- Last wheel of a gear train; passes 1,220 Nm to the output shaft at 55 rpm, in both directions.
- Datum: front face of the hub, against a spacer of 68 mm outside diameter. The rear face, at 63 mm, carries a bearing cone.
- Shaft: 52.05 mm up to 48.5 mm from the datum, then a sliding pilot of 51.97 mm, with a key 16 x 10 x 56 sunk 6 mm. It is pressed in from the front.
- Mating pinion: 16 teeth, module 2.5, 15 degree right-hand helix, profile shift +0.35, teeth from 9 to 64 mm. Centre distance 104.8 mm, ratio 4.06.
- The wheel must drop edge-on through an opening of 184 x 70 mm.
- Splashed with gear oil. Low cost matters more than quiet running.
- Wanted: 3,000 a year.

Ratio and centre distance give 65 teeth with a left-hand helix. The pinion's profile is shifted outward by 0.35, so this one goes inward by the same amount, which keeps the centre distance. The tip circle is 171.5 mm and passes the opening.

The tooth force is 1,220 Nm / 84.1 mm = 14.5 kN, or 14.8 kN with the mesh's loss. A 50 mm face spreads it, and lies inside the pinion's 55 mm so that small axial errors cost no contact.

A forged blank of 20MnCr5 saves much of the turning that a solid disc would need. Its 16 mm web meets hub and rim at walls with 7 degrees of draft, and the rim keeps 8 mm under the tooth roots. The teeth are hobbed and case-hardened but not ground, to save cost; each is thinned by 0.05 module to allow for distortion.

The 80 mm hub leaves nearly 10 mm over the keyway to hold the press fit. A 1.5 mm chamfer leads the shaft in.

The part in build123d (millimetres):

```python
"""Output wheel."""

import math
from collections import namedtuple
from build123d import *

STAGE_3 = (2.5, 16, 65, 0.35)
HELIX, PRESSURE_ANGLE = 15, 20
THINNING = 0.05
WHEEL_KEY = (16, 10, 56, 6, 4.3)
OUTPUT_CONE_Y = (47, 136)
Wheel = namedtuple("Wheel", "stage hand bore key hub_d hub rim web")
OUTPUT_WHEEL = Wheel(STAGE_3, -1, 52, WHEEL_KEY, 80, (73, OUTPUT_CONE_Y[1]), (85, 135), 16)
RIM, LEAD_IN, FORGE_DRAFT, FORGE_STOCK = 12, 1.5, (7, 5), 1.5  # rim under the pitch circle; draft inside and outside


def polar(radius, angle):
    return radius * math.cos(math.radians(angle)), radius * math.sin(math.radians(angle))


def pitch_r(module, teeth):
    return module * teeth / 2 / math.cos(math.radians(HELIX))


def tip_d(module, teeth, shift):
    return 2 * (pitch_r(module, teeth) + module * (1 + shift))


def root_d(module, teeth, shift):
    return tip_d(module, teeth, shift) - 4.5 * module


LOW = (Align.CENTER, Align.CENTER, Align.MIN)


def turned(profile, rounds=()):
    """A body of revolution about z through (r, z) points; rounds are (index, radius)."""
    with BuildPart() as body:
        with BuildSketch(Plane.XZ) as section:
            Polygon(*profile, align=None)
            for index, radius in rounds:
                fillet(section.vertices().sort_by_distance(profile[index])[0], radius)
        revolve(axis=Axis.Z)
    return body.part


def drafted(outline, height, draft, place=Location(), edge=0):
    """An outline raised with draft, its top edge rounded."""
    with BuildPart() as body:
        extrude(outline.face(), amount=height, taper=draft)
        if edge:
            fillet(body.edges().group_by(Axis.Z)[-1], edge)
    return place * body.part


def rod(d, start, end):
    return turned([(0, start), (d / 2, start), (d / 2, end), (0, end)])


def twist(module, teeth, hand, length):
    return hand * math.degrees(length * math.tan(math.radians(HELIX)) / pitch_r(module, teeth))


def toothed(module, teeth, shift, hand, width):
    """A helical involute gear from z = 0, where a tooth stands on the x axis."""
    pressure = math.tan(math.radians(PRESSURE_ANGLE))
    alpha = math.atan(pressure / math.cos(math.radians(HELIX)))
    base, root, tip = pitch_r(module, teeth) * math.cos(alpha), root_d(module, teeth, shift) / 2, tip_d(module, teeth, shift) / 2
    at_base = (math.pi / 2 + 2 * shift * pressure - THINNING) / teeth + math.tan(alpha) - alpha
    radii = [root + (tip - root) * k / 6 for k in range(7)]
    flank = [(r, math.degrees(at_base - math.tan(a) + a)) for r in radii for a in [math.acos(min(base / r, 1))]]
    with BuildLine() as tooth:
        rising, falling = Spline(*[polar(r, -half) for r, half in flank]), Spline(*[polar(r, half) for r, half in flank[::-1]])
        ThreePointArc(rising @ 1, (tip, 0), falling @ 0)
        Line(falling @ 1, polar(root, 360 / teeth - flank[0][1]))
    section = Face(Wire([edge.rotate(Axis.Z, 360 * k / teeth) for k in range(teeth) for edge in tooth.edges()]))
    return Solid.extrude_linear_with_rotation(section, (0, 0, 0), (0, 0, width), twist(module, teeth, hand, width))


def keyed_outline(d, key):
    with BuildSketch() as outline:
        Circle(d / 2)
        Rectangle(d / 2 + key[4], key[0], align=(Align.MIN, Align.CENTER))
    return outline.sketch


def keyed_bore(d, key, start, end):
    return drafted(keyed_outline(d, key), end - start, 0, Pos(0, 0, start))


def wheel_forging(wheel):
    """Hub, web and rim as they leave the die; z = 0 at the hub's finished front face."""
    (module, _, teeth, shift), _, _, _, hub, (start, end), (front, back), web = wheel
    stock, middle = FORGE_STOCK, (front + back) / 2 - start
    slope, outer_slope = [math.tan(math.radians(angle)) for angle in FORGE_DRAFT]
    outer, inner = tip_d(module, teeth, -shift) / 2 + stock, pitch_r(module, teeth) - RIM
    sides = []
    for way, hub_face, rim_face in ((-1, -stock, front - start - stock), (1, end - start + stock, back - start + stock)):
        floor = middle + way * web / 2
        sides.append([(0, hub_face), (hub / 2, hub_face), (hub / 2 + slope * abs(hub_face - floor), floor),
                      (inner - slope * abs(rim_face - floor), floor), (inner, rim_face), (outer, rim_face)])
    profile = [*sides[0], (outer + outer_slope * (back - front + 2 * stock) / 2, middle), *sides[1][::-1]]
    return turned(profile, [(k, 4) for k in (2, 3, 9, 10)] + [(k, 2) for k in (1, 4, 5, 7, 8, 11)])


wheel = OUTPUT_WHEEL

(module, _, teeth, shift), hand, bore, key, hub, (start, end), (front, back), _ = wheel
length, rim, between = end - start, root_d(module, teeth, -shift) - 2, hub / 2 + 15
with BuildPart() as part:
    add(wheel_forging(wheel))
    add(turned([(0, 0), (between, 0), (between + 2, front - start), (rim / 2 + 0.5, front - start), (rim / 2 + 0.5, back - start),
                (between + 2, back - start), (between, length), (0, length)]), mode=Mode.INTERSECT)
    add(keyed_bore(bore, key, 0, length), mode=Mode.SUBTRACT)
    Cone(bore / 2 + LEAD_IN, bore / 2 - LEAD_IN, 2 * LEAD_IN, align=LOW, mode=Mode.SUBTRACT)
    add(Pos(0, 0, front - start) * (toothed(module, teeth, -shift, hand, back - front) - rod(rim, 0, back - front)))

result = part.part
```
